When the lid of our cleaver shuts, a small plunger in it must press a flap down on the fibre's coating with at least 2 N. Design that plunger.

Heights are from the lid's underside. The lid is zinc, with an 8.2 mm bore from 0 to 9 mm. A slot 3 mm wide crosses the bore's wall from 3.5 mm up, and there is 20 mm of free length along it. The ceiling above is at 10.5 mm. The flap's top lies at -3.5 mm when shut. Allow 3 mm of lift for it and 1 mm in reserve.

The spring stands between the plunger and the ceiling: 3 mm outside diameter, 10.5 mm free length, 0.5 N/mm. A 2 mm peg inside it hangs down to 6.0 mm. The plunger must not fall out when the lid is open, and should run without grease. One per tool, 6,000 a year.

Running dry in zinc points to acetal, and the volume to a moulding.

The tip rests at -6.5 mm, so the flap lifts it 3 mm. The spring's seat is at 2 mm, which compresses the spring 2 mm at rest and 5 mm when shut: 5 x 0.5 = 2.5 N. The top is at 6.5 mm and meets the ceiling after 4 mm.

The body is 8 mm across, with 0.2 mm of play. It keeps 5.5 mm or more inside the bore over the whole travel, so it does not tilt far. Below the lid it steps down to 6.4 mm.

Two ears, 10.4 mm across and 2.4 mm wide, run in the slot and rest on its floor, so the post cannot fall out or turn. The mould parts under them, with draft running both ways. A 3.7 mm bore guides the spring, and a 2 mm core from below leaves a 1.5 mm web between them and keeps the walls even.

The part in CadQuery (millimetres):

```python
"""Presser post."""

import math

import cadquery as cq

DRAFT = 1
LID_T = 7
CORE_FLOOR = 3.5
CAP_H = 5
CAP_WALL = 1.5
CEILING = LID_T + CAP_H - CAP_WALL
FLANGE_T = 1.6
POST_D = 6.4
POST_L = 6.5
POST_BODY_D = 8
POST_STEP = 0.5
POST_HOLE = 2
POST_EARS, POST_EAR_W, POST_WEB, POST_TRAVEL = 10.4, 2.4, 1.5, 4
SPRING_Z = 2
SPRING_BORE = 3.7
POST_TOP = CEILING - POST_TRAVEL


def drafted(d, length, taper):
    """The radius that a diameter leans in to over a length."""
    return d / 2 - length * math.tan(math.radians(taper))


def turned(points):
    """A profile of (radius, z) points, revolved about the z axis."""
    return cq.Workplane("XZ").polyline(points).close().revolve(360, (0, 0, 0), (0, 1, 0))


post = turned([
    (0, -POST_L),
    (drafted(POST_D, POST_L - POST_STEP, DRAFT), -POST_L),
    (POST_D / 2, -POST_STEP),
    (drafted(POST_BODY_D, CORE_FLOOR + POST_STEP, DRAFT / 2), -POST_STEP),
    (POST_BODY_D / 2, CORE_FLOOR),
    (drafted(POST_BODY_D, POST_TOP - CORE_FLOOR, DRAFT / 2), POST_TOP),
    (0, POST_TOP),
])
post = post.faces("<Z").edges().fillet(0.4)

ears = (
    cq.Workplane("XY", origin=(0, 0, CORE_FLOOR))
    .rect(POST_EAR_W, POST_EARS)
    .extrude(FLANGE_T, taper=DRAFT)
)

spring_bore = turned([
    (0, SPRING_Z),
    (drafted(SPRING_BORE, POST_TOP - SPRING_Z, DRAFT), SPRING_Z),
    (SPRING_BORE / 2, POST_TOP),
    (0, POST_TOP),
])

post_hole = turned([
    (0, -POST_L),
    (POST_HOLE / 2, -POST_L),
    (drafted(POST_HOLE, SPRING_Z - POST_WEB + POST_L, DRAFT / 2), SPRING_Z - POST_WEB),
    (0, SPRING_Z - POST_WEB),
])

result = post.union(ears).cut(spring_bore).cut(post_hole)
```
